- Sliding arm that carries a taper head and the wire's upper wheels; it moves 390 mm up a column.
- Datum: the vertical wire at the upper wheel's axis height; x away from the column, y backward, z up.
- Column ways: x -736 to -552, y 50 to 70. A 5 mm gib runs on their left edge, keepers behind them.
- Lift nut, face y 50: M6 at x -657 and -631, z +46 and +82.
- Taper head, face x -175: M5 at y -14 and 44, z +56 and +84; 5 mm dowels at y -12 and 42, z +113. Its motor, 42.3 mm square, reaches 34 mm in at y 15, z +72.
- Wheels at y 0 (x, z): (-775, -7), (-470, +18), (-330, +30), and (-545 ±30, +66) for tension. They are strung from the front.
- Sheet door over the open front: inner face y -40, x -742 to -178, z -34 to +121. Two hinges on the arm's top at x -656 and -264; a door switch at x -250.
- Nothing below z -39.
- Moved weight about 450 N (estimate); wire 8 to 12 N.
- 60 a year.

The wire is strung from the front, so the arm is a box without a front wall: 565 mm long, 151 high and 88 deep, with 12 mm walls. It is cast in GJL-300 from a foam pattern, aged and milled. Its sliding face is scraped, because it runs on the column's ways.

- **Stiffness:** counted over all 552 mm from the ways to the wire, though the arm ends 175 mm short of it, a 4 N change in pull bends this section by 4 x 552³ / (3 x 115,000 x 12.3 million) = 0.00016 mm. The section is open in front and the wire pulls 76 mm from its shear centre, so it also twists, which adds about 4 x 76² x 552 / (46,000 x 175,000) = 0.0016 mm at the wire. Together that is still under 0.002 mm.
- **Guiding:** two ears reach round the ways. They are 20.05 mm deep on 20 mm ways, so the keepers slide with 0.05 mm of play. The left ear leaves 6 mm for the 5 mm gib and its adjustment.
- **Head end:** a 46 mm square window lets the motor into the box, which saves length in front.
- **Underside:** it lies at z -31, 8 mm above the limit.
- **Wheels:** cast seats carry the two upright wheel holders.

The model, in CadQuery:

```python
"""Upper arm.

x and y are the brief's; z counts from the floor, so the brief's z 0 is 1116 here.
At the end the solid is moved so that its origin lies at the brief's (-644, 50, -31).
"""

import cadquery as cq

UP, DOWN = cq.Vector(0, 0, 1), cq.Vector(0, 0, -1)
RIGHT, LEFT = cq.Vector(1, 0, 0), cq.Vector(-1, 0, 0)
BACK, FRONT = cq.Vector(0, 1, 0), cq.Vector(0, -1, 0)
BOTH = (-1, 1)
SHEET = 1.52  # thickness of the door
CAST_FILLET = 6
THREAD = {3: (0.5, 3.4, 6.5), 4: (0.7, 4.5, 8), 5: (0.8, 5.5, 10), 6: (1, 6.6, 11), 8: (1.25, 9, 15)}  # pitch, clearance hole, counterbore


def span(half, middle=0):
    return middle - half, middle + half


def inset(limits, by):
    return limits[0] + by, limits[1] - by


def block(xs, ys, zs, r=0, along="Z"):
    """A block between limits, its edges along one axis rounded by r."""
    body = (
        cq.Workplane("XY")
        .box(xs[1] - xs[0], ys[1] - ys[0], zs[1] - zs[0], centered=False)
        .translate((xs[0], ys[0], zs[0]))
    )
    return body.edges("|" + along).fillet(r) if r else body


def drill(body, places, way, d, depth):
    holes = [cq.Solid.makeCylinder(d / 2, depth, cq.Vector(*p), way) for p in places]
    return body.cut(cq.Compound.makeCompound(holes))


def clear(body, places, way, d, grip, sunk=0):
    """Clearance holes from the screws' seats, with counterbores of the depth sunk."""
    _, hole, counterbore = THREAD[d]
    body = drill(body, places, way, hole, grip)
    return drill(body, places, way * -1, counterbore, sunk) if sunk else body


def tap(body, places, way, d, length):
    """Blind tapped holes for screws that enter by length: tapped 1.5 pitches past the tip and drilled 2 more."""
    pitch = THREAD[d][0]
    depth = length + 1.5 * pitch
    body = drill(body, places, way, d, depth)
    return drill(body, places, way, round(d - pitch + 0.01, 1), depth + 2 * pitch)


# Sizes are the machine's; the piece's own origin lies at ARM_AT.
GUIDE_HOLE_PITCH, GUIDE_BLOCK_L = 25, 45.4
CLIP_BAND = 1.2
SMALL_CLIP = 4.4
TAPER_TRAVEL = 60
COLUMN_X = -644
WAY_HALF = 92
WAY_Y = (50, 70)
LIFT_NUT_Z = (1150, 1210)  # underside, top of the block
HOLDER_HALF = 25
FORK_HALF = 22
FORK_X = (-22, 35)
TENSION_TAB = (56, 72)
MAGNET = (8, 5)
REAR_FORK = (-775, 0, 1109)
RETURN_FORK = (-470, 0, 1134)  # holds the wire down on the rear wheel at every height, and turns it back to the tensioner
TENSION_FORK = (-545, 0, 1182)
IDLER_FORK = (-330, 0, 1146)
ARM_X, ARM_Y, ARM_Z, ARM_WALL = (REAR_FORK[0] + FORK_X[1], -175), (-38, WAY_Y[0]), (1085, 1236), 12
ARM_AT = (COLUMN_X, ARM_Y[1], ARM_Z[0])
WALL_Y = ARM_Y[1] - ARM_WALL  # inner face of the back wall
GIB_T, EAR_W, KEEPER_T = 5, 26, 12
EARS_X = (COLUMN_X - WAY_HALF - GIB_T - 1 - EAR_W / 2, COLUMN_X + WAY_HALF + EAR_W / 2)
EAR_Y = WAY_Y[1] + 0.05
ARM_MIDDLE = sum(ARM_Z) / 2
GIB_AT = (COLUMN_X - WAY_HALF - 0.03, sum(WAY_Y) / 2, ARM_MIDDLE)
WIPER = (36, 12, 8)
WIPER_POCKET = (7.8, 4)
WIPERS_X, WIPERS_Z = span(70, COLUMN_X), inset(ARM_Z, 16)
OILERS = [(x, ARM_Y[1] - 5, ARM_Z[1]) for x in WIPERS_X]  # they soak the upper felts
OILER, OILER_DUCT = (6, 6), (3, 13)  # diameter, depth
TAPER_RAIL_L = TAPER_TRAVEL + GUIDE_BLOCK_L  # the tensioner runs on a rail like those in the taper head
STOP_PIN = (6, 20, 8)  # diameter, length, depth in its hole
TENSION_STROKE = TAPER_TRAVEL / 2
TENSION_RAIL = (TENSION_FORK[0] + TENSION_TAB[0], WALL_Y, TENSION_FORK[2])
TENSION_STOPS = [(x, WALL_Y, TENSION_RAIL[2]) for x in span((TAPER_RAIL_L + STOP_PIN[0]) / 2, TENSION_RAIL[0])]
SPRING_ANCHOR = (ARM_X[0], 16, 1211)
FORK_SEATS = [(fork[0], fork[2] - FORK_X[1]) for fork in (RETURN_FORK, IDLER_FORK)]  # x, z
SEAT_RELIEF = (FORK_HALF + 15, 25, 10)  # half across, high, corners
CONDUIT_CLIPS = [(x, ARM_Y[1], z) for x, z in ((-360, 1165), (-385, 1210))]
ARM_HOSE_CLIPS = [(x, ARM_Y[1], z) for x, z in ((-310, 1205), (-235, 1190))]
SENSOR_LEAD_CLIPS = [(x, WALL_Y, 1211 - 6 - SMALL_CLIP / 2) for x in (-315, -425, -590)]  # keep the lead off the running wire and the tensioner
CABLE_HOLE, LEAD_HOLE, CABLE_HOLE_D, LEAD_HOLE_D = (-290, ARM_Y[1], 1165), (ARM_X[1], -28, 1213), 25, 12
ARM_DOOR_X, ARM_DOOR_Z, ARM_DOOR_Y = (-742, -178), (1082, 1237), ARM_Y[0] - 2
ARM_HINGE_LEAF = 1
ARM_HINGES_X = inset(ARM_DOOR_X, 86)
HINGE_PAD = ARM_DOOR_Z[1] + 1
DOOR_SWITCH_X = -250  # two of the door's magnets stand beside the switch, whose plunger pushes against them
MAGNETS = [(x, ARM_DOOR_Y + MAGNET[1], ARM_Z[0] + ARM_WALL / 2) for x in (ARM_HINGES_X[0], *span(40, DOOR_SWITCH_X))]
WIRE_SENSOR = (8, 40)  # side, length
WIRE_SENSOR_AT = (TENSION_FORK[0] + FORK_X[0] - TENSION_STROKE - 0.5, 23, sum(LIFT_NUT_Z) / 2)  # sees the tension fork only in the last 2 of its stroke
U_AXIS = (15, 1188)

# Casting
(x0, x1), (front, back), (low, top) = ARM_X, ARM_Y, ARM_Z
arm = block(ARM_X, ARM_Y, ARM_Z).union(block(EARS_X, (WALL_Y, back), ARM_Z))
for x in EARS_X:
    arm = arm.union(block(span(EAR_W / 2, x), (WALL_Y, EAR_Y), ARM_Z))

room = block(inset(ARM_X, ARM_WALL), (front, WALL_Y), inset(ARM_Z, ARM_WALL), 7, "Y")
arm = arm.cut(room.faces(">Y").edges().fillet(CAST_FILLET))

for x, z in FORK_SEATS:
    arm = arm.union(block(span(FORK_HALF, x), (-HOLDER_HALF - 2, back), (low, z)))
    # the wall's fillet is milled away above a seat
    arm = arm.cut(block(span(SEAT_RELIEF[0], x), (WALL_Y - CAST_FILLET, WALL_Y), (z, z + SEAT_RELIEF[1]), SEAT_RELIEF[2], "Y"))

for x in ARM_HINGES_X:
    arm = arm.union(block(span(18, x), (front, front + 16), (top, HINGE_PAD)))

sensor_x, sensor_y, sensor_z = WIRE_SENSOR_AT
arm = arm.union(block((sensor_x - WIRE_SENSOR[1], sensor_x - 2), (sensor_y, back), span(WIRE_SENSOR[0], sensor_z)))

# two windows for the wire, and one for the taper head's motor
arm = (
    arm.cut(block((x0, x0 + ARM_WALL), span(10), (1116, 1140), 8, "X"))
    .cut(block((x1 - ARM_WALL, x1), span(32), (1120, 1152), 8, "X"))
    .cut(block((x1 - ARM_WALL - CAST_FILLET, x1), span(23, U_AXIS[0]), span(23, U_AXIS[1]), 5, "X"))
)

# Plain holes and pockets
arm = drill(arm, TENSION_STOPS, BACK, STOP_PIN[0], STOP_PIN[2])
arm = drill(arm, [SPRING_ANCHOR], RIGHT, THREAD[6][1], ARM_WALL)
arm = drill(arm, [CABLE_HOLE], FRONT, CABLE_HOLE_D, ARM_WALL)
arm = drill(arm, [LEAD_HOLE], LEFT, LEAD_HOLE_D, ARM_WALL + CAST_FILLET)
arm = drill(arm, MAGNETS, FRONT, *MAGNET)
for x in WIPERS_X:
    for z in WIPERS_Z:
        arm = arm.cut(block(span(WIPER[0] / 2, x), (back - WIPER_POCKET[0], back), span(WIPER[1] / 2, z), WIPER_POCKET[1], "Y"))
for sizes in (OILER, OILER_DUCT):
    arm = drill(arm, OILERS, DOWN, *sizes)

# Gib screws and clamp stud, tapped through the ear
arm = drill(arm, [(GIB_AT[0] - (GIB_T - 1 + 35), GIB_AT[1], z) for z in span(40, ARM_MIDDLE)], RIGHT, 6, 35)
arm = drill(arm, [(GIB_AT[0] - (GIB_T + 40), GIB_AT[1], ARM_MIDDLE)], RIGHT, 8, 40)

# Dowels for the taper head, their holes 2 deeper than the pins
arm = drill(arm, [(x1 + 9, y, 1229) for y in span(27, U_AXIS[0])], LEFT, 5, 20 + 2)

# Clearance holes: lift nut, rear fork, fork seats, door switch
arm = clear(arm, [(x, WALL_Y, z) for x in span(13, COLUMN_X) for z in inset(LIFT_NUT_Z, 12)], BACK, 6, 12)
arm = clear(arm, [(x0 + ARM_WALL, y, REAR_FORK[2]) for y in span(16)], LEFT, 5, 12)
for (x, z), grip in zip(FORK_SEATS, (8, 17)):
    arm = clear(arm, [(x, y, z - grip) for y in span(16)], UP, 5, grip, 12)
arm = clear(arm, [(x, ARM_DOOR_Y + 30, low + ARM_WALL - 7) for x in span(9, DOOR_SWITCH_X)], UP, 4, 7, ARM_WALL)

# Tapped holes: keepers, hinges, taper head, clips, wire sensor, tension rail
arm = tap(arm, [(x, EAR_Y, ARM_MIDDLE + z) for x in EARS_X for z in (-60, -20, 20, 60)], FRONT, 8, 25 - KEEPER_T)
hinge_screw_y = ARM_DOOR_Y - SHEET - ARM_HINGE_LEAF + 11
arm = tap(arm, [(x, hinge_screw_y, HINGE_PAD) for hinge in ARM_HINGES_X for x in span(7, hinge)], DOWN, 3, 8 - ARM_HINGE_LEAF)
arm = tap(arm, [(x1, y, z) for y in span(29, U_AXIS[0]) for z in (1172, 1200)], LEFT, 5, 22 - 12)
arm = tap(arm, CONDUIT_CLIPS + ARM_HOSE_CLIPS, FRONT, 4, 8 - 2 * CLIP_BAND)
arm = tap(arm, SENSOR_LEAD_CLIPS, BACK, 4, 8 - 2 * CLIP_BAND)
arm = tap(arm, [(sensor_x - along, sensor_y, sensor_z) for along in (12, 32)], BACK, 3, 12 - WIRE_SENSOR[0])
rail_holes = [TENSION_RAIL[0] + side * k * GUIDE_HOLE_PITCH for side in BOTH for k in (0.5, 1.5)]
arm = tap(arm, [(x, WALL_Y, TENSION_RAIL[2]) for x in rail_holes], BACK, 3, 10 - 3.5)

result = arm.translate((-ARM_AT[0], -ARM_AT[1], -ARM_AT[2]))
```
